Design the plate that closes the inner end of a cab's ventilation box and carries its fan; we need two a year. The box is welded from 2 mm aluminium, 290 mm wide and 330 mm high outside. It is pushed into the cab from outside, this end first, through an opening in the skin that is only 0.1 mm larger all round. The fan, centred on it, is 120 mm square and 38 mm deep, weighs 260 g, has a 114 mm throat and takes M4 screws on a 105 mm square from the cab side only, while the whole cab shakes in use.

Nobody can reach into the closed box to hold nuts, so the fan's screws need threads in the plate itself. That sets the thickness: 4 mm of aluminium gives an M4 thread nearly six turns, where the box's own 2 mm would give fewer than three.

The outline is the same as the box's, 290 × 330 mm, so the plate lies on the ends of its walls and is welded round the edge. The bead is then ground flush, as the skin's opening leaves no room for it. The opening is 114 mm, equal to the fan's throat, so it neither chokes the air nor leaves a gap beside the fan's frame. With 88 mm of plate left on each side, a 260 g fan does not trouble it.

5052 aluminium matches the box for welding. The plate is laser-cut, then drilled and tapped, and the threads are masked when the box is painted.

The model, in build123d:

```python
"""Vent baffle."""

import math
from dataclasses import dataclass
from build123d import *

Z = Vector(0, 0, 1)
LOW = (Align.CENTER, Align.CENTER, Align.MIN)
M4 = (4, 0.7, 3.3)
VENT = (290, 330, 275)


def tan(degrees):
    return math.tan(math.radians(degrees))


def grid(across, along):
    return [(i * across / 2, j * along / 2) for i in (-1, 1) for j in (-1, 1)]


def facing(point, normal):
    return Plane(Vector(point), z_dir=Vector(normal))


@dataclass(frozen=True)
class Hole:
    """A drilled hole from `at` along `way`. With a thread, depth is the full thread's; a blind one is drilled three pitches deeper."""
    at: tuple
    way: Vector
    depth: float
    d: float = 0
    thread: tuple = ()
    blind: bool = False

    @property
    def drill(self):
        return self.thread[2] if self.thread else self.d

    @property
    def drilled(self):
        return self.depth + (3 * self.thread[1] if self.thread and self.blind else 0)

    def listed(self):
        return {"male": False, "d": self.thread[0], "pitch": self.thread[1], "from": Vector(self.at), "to": Vector(self.at) + self.way * self.depth}


def drill(holes):
    for hole in holes:
        with Locations(facing(hole.at, hole.way)):
            Cylinder(hole.drill / 2, hole.drilled, align=LOW, mode=Mode.SUBTRACT)
            if hole.thread:
                Cylinder(hole.thread[0] / 2, hole.depth, align=LOW, mode=Mode.SUBTRACT)
            if hole.blind:
                with Locations((0, 0, hole.drilled)):
                    Cone(hole.drill / 2, 0, hole.drill / 2 / tan(59), align=LOW, mode=Mode.SUBTRACT)


def through(spots, thickness, d=0, thread=()):
    """Holes down through a plate that lies on z = 0."""
    return [Hole((x, y, thickness), -Z, thickness, d, thread) for x, y in spots]


def cut_windows(windows, mode=Mode.SUBTRACT):
    for x, y, *size in windows:
        with Locations((x, y)):
            if len(size) == 1:
                Circle(size[0] / 2, mode=mode)
            else:
                RectangleRounded(*size, mode=mode)


FAN = (120, 38)
FAN_SCREWS = 105
VENT_BAFFLE_HOLES = through(grid(FAN_SCREWS, FAN_SCREWS), 4, thread=M4)
outline = (VENT[0], VENT[1])
thickness = 4
corner = 4
windows = [(0, 0, FAN[0] - 6)]
holes = VENT_BAFFLE_HOLES

with BuildPart() as piece:
    with BuildSketch() as blank:
        if isinstance(outline[0], tuple):
            area = sum(a[0] * b[1] - b[0] * a[1] for a, b in zip(outline, (*outline[1:], outline[0])))
            Polygon(*(outline if area > 0 else outline[::-1]), align=None)
        else:
            Rectangle(*outline)
        if corner:
            fillet(blank.vertices(), corner)
        cut_windows(windows)
    extrude(amount=thickness, dir=Z)
    drill(holes)

result = piece.part
```
